- Job: protect a robot's cable harness where it runs up through a fixed metal sleeve in the turning joint.
- Sleeve: upright, bore 90 mm, 227 mm long, outer diameter 100 mm at the top. Its upper mouth has a 1.5 mm chamfer.
- The harness must touch no metal at either mouth.
- Harness: a bundle of 32 mm that twists up to 180° each way. During assembly a 46 mm plug is drawn through beside it.
- Around the sleeve's top, the turning head has a hole of 112 mm.
- The part must stay put without attention, and go in from above.
- Greasy, indoor surroundings.
- 300 a year.

The harness rubs as it twists, so the liner is nylon, PA6, turned from cast tube. At 300 a year a mould isn't worth having.

- **Bore 80 mm.** Plug and bundle side by side need 46 + 32 = 78 mm. That leaves a wall of about 5 mm in the 90 mm sleeve.
- **Length 247 mm.** It stands 10 mm out of the sleeve at each end, so the cables bend over nylon. Both inner mouths have 2 mm chamfers.
- **Collar 98 mm across, 10 mm high.** It stops the liner from sliding down, and stays within the sleeve's 100 mm, clear of the turning head.
- **Two outside diameters.** Most of the length is 89.8 mm and drops in freely. Only the 60 mm below the collar is 90.1 mm, a light press that holds the liner without screws.

The part in FreeCAD (millimetres):

```python
"""Sleeve liner. Hangs in the swivel sleeve by its collar and stands out at both ends, so that the harness touches no metal."""

import FreeCAD as App
import Part
from FreeCAD import Vector

LOOSE = 0.2
BASE_CEILING = 153
SLEEVE_FLANGE = 10
SLEEVE_BORE = 90
SLEEVE_TOP = 370
LINER_BORE, LINER_PROUD = 80, 10

start = BASE_CEILING - SLEEVE_FLANGE - LINER_PROUD
top = SLEEVE_TOP + LINER_PROUD
lead = 2

bore = LINER_BORE / 2
loose = (SLEEVE_BORE - LOOSE) / 2
tight = (SLEEVE_BORE + 0.1) / 2
collar = 98 / 2

# The corners (radius, z), down the outside and up the bore
corners = [
    (collar - lead, top),
    (collar, top - lead),
    (collar, SLEEVE_TOP + lead),
    (collar - lead, SLEEVE_TOP),
    (tight, SLEEVE_TOP),
    (tight, SLEEVE_TOP - 60),
    (loose, SLEEVE_TOP - 60),
    (loose, start + lead),
    (loose - lead, start),
    (bore + lead, start),
    (bore, start + lead),
    (bore, top - lead),
    (bore + lead, top),
]
points = [Vector(radius, 0, z) for radius, z in corners]
profile = Part.Face(Part.makePolygon(points + points[:1]))
liner = profile.revolve(Vector(0, 0, 0), Vector(0, 0, 1), 360)

result = liner
Part.show(result)
```
